We need the front and side skin of a robot's sensor column. Heights are above the floor, lengths from the column's centre.

Inside stands a frame 124 mm wide. Each flank has M4 threads 30 behind centre, at heights 344 and 492; 3 mm spacers sit on them. A scanner, 100 in diameter with its axis 8 ahead, looks out at height 448. It needs a free band 20 high from straight ahead to 90° either side, and the opening must run on 16 behind its axis for a bonded liner.

Below, a collar 138.5 x 128.5 rises to 332, and a foam ring on the deck is to be squeezed to a top at 318. Above, another foam ring is squeezed to an underside at 517. The rear skin's edge is 44 behind centre. Along it runs a foam strip 12 wide, half of it for this skin to lap and squeeze to 3 against the frame, so that rain stays out of the joint.

There is no load beyond a hand's push. Sun, rain, 45 °C. It comes off for service. 100 a year, with no money for a mould.

Without a mould, the skin has to come from flat sheet. 2.5 mm ABS is laser cut and bent hot over a form into a U, 135 wide outside, with 14 mm corners. That puts its inner faces 65 from the middle, exactly on the 3 mm spacers.

The height is 199, from 318 to 517, so both foam rings are squeezed by its edges. The lower edge hangs 14 mm over the collar with 0.75 mm of play, and water running down the skin drips outside it.

The scanner's slot, 20 high, cuts through the front and both flanks back to 8 behind centre. Only a strip about 36 mm wide on each flank then joins the upper and lower halves. The blank therefore keeps a bridge across the slot while it is bent, and the bridge is milled out afterwards. Each half has its own pair of screws. The rear edges stop 0.3 mm short of the other skin. White paint covers the ABS against the sun.

CAD program (build123d, mm):

```python
"""Column cover. x points ahead from the column's centre; z counts from the deck, 314 above the floor."""

from math import hypot, radians, tan
from typing import NamedTuple
from build123d import *

DOWN = (Align.CENTER, Align.CENTER, Align.MAX)
SIDES = (-1, 1)
PITCH = {3: 0.5, 4: 0.7, 5: 0.8, 6: 1.0, 8: 1.25, 16: 2.0, 20: 1.0}  # M20 has the fine pitch
CLEAR = {3: 3.4, 4: 4.5, 5: 5.5, 6: 6.6}
DRILL_POINT = 118
SPINE_Z = 314
COLUMN_X = -8
COLUMN, COLUMN_R, COLUMN_TOP, COVER_T, COVER_SPLIT, COVER_GAP = (145, 135), 14, 522, 2.5, -44, 0.3
CAP_T = 2
COLUMN_SEAL_GAP = 3
DECK_SEAL_GAP = 4
SLOT_Z, SLOT_H, SLOT_START = 448, 20, -8
FRAME_TOP = COLUMN_TOP - CAP_T
COVER_SCREW_X, COVER_SCREW_Z = -30, (344, 492)


class Holes(NamedTuple):
    """A set of like holes; each place lies in the mouth, with +z pointing out."""

    places: list
    d: float
    depth: float
    tapped: bool = False
    blind: bool = False
    reamed: bool = False
    sink: float = 0

    @property
    def core(self):
        return self.d - PITCH[self.d] if self.tapped else round(self.d - (0.1 if self.d < 6 else 0.3), 1) if self.reamed else self.d

    @property
    def drilled(self):
        return self.depth + (2 * PITCH[self.d] if self.tapped and self.blind else 1 if self.reamed and self.blind else 0)


def facing(point, normal, x_dir=None):
    return Location(Plane(origin=point, x_dir=x_dir, z_dir=normal))


def seen_from(frame, places):
    return [frame.inverse() * place for place in places]


def drill(*sets):
    """Cuts sets of holes from the part that is being built."""
    for holes in sets:
        with Locations(*holes.places):
            Cylinder(holes.d / 2, holes.depth, align=DOWN, mode=Mode.SUBTRACT)
            if holes.blind:
                point = holes.core / 2 / tan(radians(DRILL_POINT / 2))
                add(turned([(0, -holes.drilled - point), (holes.core, -holes.drilled), (holes.core, 0), (0, 0)]), mode=Mode.SUBTRACT)
            if holes.sink:
                Cone(holes.d / 2, holes.sink / 2, (holes.sink - holes.d) / 2, align=DOWN, mode=Mode.SUBTRACT)


def outline(corners, plane=Plane.XY):
    """A sketch through corners (x, y) or (x, y, radius)."""
    area = sum(a[0] * b[1] - b[0] * a[1] for a, b in zip(corners, [*corners[1:], corners[0]]))
    with BuildSketch() as sketch:
        Polygon(*[corner[:2] for corner in corners[:: 1 if area > 0 else -1]], align=None)
        for x, y, *radius in corners:
            if any(radius):
                fillet(sketch.vertices().sort_by_distance((x, y, 0))[0], radius[0])
    return plane * sketch.sketch


def chamfered(profile):
    """A turned profile of (diameter, z) or (diameter, z, chamfer), with its chamfers worked in."""
    points = []
    for before, (d, z, *size), after in zip([profile[-1], *profile], profile, [*profile[1:], profile[0]]):
        for other in (before, after) if size else ():
            share = size[0] / hypot((other[0] - d) / 2, other[1] - z)
            points.append((d + (other[0] - d) * share, z + (other[1] - z) * share))
        points += [] if size else [(d, z)]
    return points


def half_section(profile):
    return outline([(d / 2, z) for d, z in chamfered(profile)], Plane.XZ)


def turned(profile):
    with BuildPart() as body:
        revolve(half_section(profile), Axis.Z)
    return body.part


COLUMN_FOOT = Pos(COLUMN_X, 0, SPINE_Z)
SIDE_COVER_SCREWS = [facing((COLUMN_X + COVER_SCREW_X, side * COLUMN[1] / 2, z), (0, side, 0)) for side in SIDES for z in COVER_SCREW_Z]


def column_section(inset=0):
    with BuildSketch() as section:
        RectangleRounded(COLUMN[0] - 2 * inset, COLUMN[1] - 2 * inset, COLUMN_R - inset)
    return section.sketch


keep = Keep.TOP
screws = SIDE_COVER_SCREWS

height = FRAME_TOP - COLUMN_SEAL_GAP - SPINE_Z
with BuildPart() as cover:
    extrude(Pos(0, 0, DECK_SEAL_GAP) * column_section(), amount=height - DECK_SEAL_GAP)
    extrude(column_section(COVER_T), amount=height, mode=Mode.SUBTRACT)
    with BuildSketch(Plane.XZ):
        with Locations((COLUMN[0], SLOT_Z - SPINE_Z)):
            RectangleRounded(2 * (COLUMN[0] - SLOT_START), SLOT_H, 6)
    extrude(amount=COLUMN[1], both=True, mode=Mode.SUBTRACT)
    drill(Holes(seen_from(COLUMN_FOOT, screws), CLEAR[4], COVER_T))
    split(bisect_by=Plane.YZ.offset(COVER_SPLIT + (COVER_GAP if keep == Keep.TOP else 0)), keep=keep)

result = cover.part
```
